A lip on the front of a washer's lid, by which staff raise and lower it with gloved fingers.

- The lid's front is a 3 mm sheet of blue copolyester. It has a level through slot, 53.2 mm long and 3.2 mm high, with round ends.
- Three light bars, each 62 x 5 x 2 mm, will lie on top of the lip at 10.5 mm pitch, parallel to the lid. The first is centred 3.5 mm from the lid's face.
- Lifting force: 3.5 N at the lip.
- The lip may stand out 35 mm at most.
- It is wiped with 70% ethanol, and its colour should match the lid.
- Quantity: 1,000 a year.

Cutting the lip from the lid's own 3 mm sheet matches the colour, and the same cement suits both sides of the joint. It is a flat laser-cut piece with no bend.

A tenon 50 mm wide and 3 mm long fills the slot's straight part and ends flush with the inside of the lid. It has 0.2 mm of play in height for the cement. The lip itself is 66 mm wide, so its shoulders rest on the lid's face on both sides of the slot and set the depth.

It stands out 28 mm: the third bar ends 27 mm from the lid. The two outer corners have 2 mm radii for the fingers. At the tenon, 3.5 N on the edge gives 3.5 x 28 / (50 x 3² / 6) = 1.3 MPa, so the sheet's thickness is ample.

The model, in FreeCAD:

```python
"""Grip."""

import FreeCAD as App
import Part
from FreeCAD import Vector

COVER_T = 3
GRIP_W = 66
GRIP_L = 28
GRIP_TENON = 50

w, tenon = GRIP_W / 2, GRIP_TENON / 2
corners = [(-w, -GRIP_L), (w, -GRIP_L), (w, 0), (tenon, 0), (tenon, COVER_T), (-tenon, COVER_T), (-tenon, 0), (-w, 0)]
outline = Part.makePolygon([Vector(x, y, -COVER_T / 2) for x, y in corners + corners[:1]])
grip = Part.Face(outline).extrude(Vector(0, 0, COVER_T))

# Round the two upright edges at the free end
end_edges = [
    e for e in grip.Edges
    if abs(e.CenterOfMass.y + GRIP_L) < 1e-4 and abs(e.CenterOfMass.z) < 1e-4
]
result = grip.makeFillet(2, end_edges)
Part.show(result)
```
